This is the inboard length of a quadcopter's folding arm, between hub and fold. Measured from its inner end, two hub clamps, each 10 mm long and bored for 40 mm, grip it at 7 and 75 mm. The fold's socket, bored 40.3 mm, takes it from 226 mm to a shoulder at 270 mm. Screws with 2.5 mm points locate it, from above at 7 mm and from above and below at 248 mm. The rotor lifts with up to 184 N at 672 mm. A coil of leads 35.5 mm across lies inside. The arm works in spray, and 800 pieces are needed a year.

Clamps and socket ask for a plain 40 mm round, so drawn tube fits as it comes. It is sawn to 270 mm, drilled in a jig and anodised.

The wall is the real choice. The coil needs 35.5 mm; a 1.5 mm wall leaves a 37 mm bore. Bending is worst at the outer clamp's edge, 80 mm from the inner end: 184 N x 592 mm = 109 N m. With a section modulus of 1,683 mm³ that is 65 MPa, about a quarter of the yield of 6061-T6.

The locating holes are 2.6 mm. The one at the hub sits in the innermost clamp, where the bending has run out. The pair in the socket sees 46 MPa, or about 140 at the holes' edges if the socket took no share, and that still holds.

The model, in FreeCAD:

```python
"""Inner tube."""

from math import cos, radians

import FreeCAD as App
import Part
from FreeCAD import Vector

DIHEDRAL = 2
TUBE_D, TUBE_WALL = 40, 1.5
TUBE_START = 68
CLAMP_RS = (75, 143)
FOLD_R = 364
FORK_TUBE = -26
TUBE_PINS = (-48, 56)
DOG_HOLE = 2.6
ROOT_PIN = CLAMP_RS[0] / cos(radians(DIHEDRAL))
INNER_TUBE_L = FOLD_R + FORK_TUBE - TUBE_START
TUBE_BORE = TUBE_D - 2 * TUBE_WALL
INNER_TUBE_HOLES = [(Vector(x - TUBE_START, 0, side * TUBE_D / 2), Vector(0, 0, -side), DOG_HOLE, 2 * TUBE_WALL)
                    for x, side in ((ROOT_PIN, 1), (FOLD_R + TUBE_PINS[0], 1), (FOLD_R + TUBE_PINS[0], -1))]


def drill(part, bores):
    """Cuts holes in the part."""
    return part.cut([Part.makeCylinder(d / 2, depth, at, along) for at, along, d, depth in bores])


tube = Part.makeCylinder(TUBE_D / 2, INNER_TUBE_L).cut(Part.makeCylinder(TUBE_BORE / 2, INNER_TUBE_L))
# Axis along x, seams on the +y side, clear of the holes
tube.Placement = App.Placement(Vector(0, 0, 0), App.Rotation(Vector(1, 1, 1), 120))

result = drill(tube, INNER_TUBE_HOLES)
Part.show(result)
```
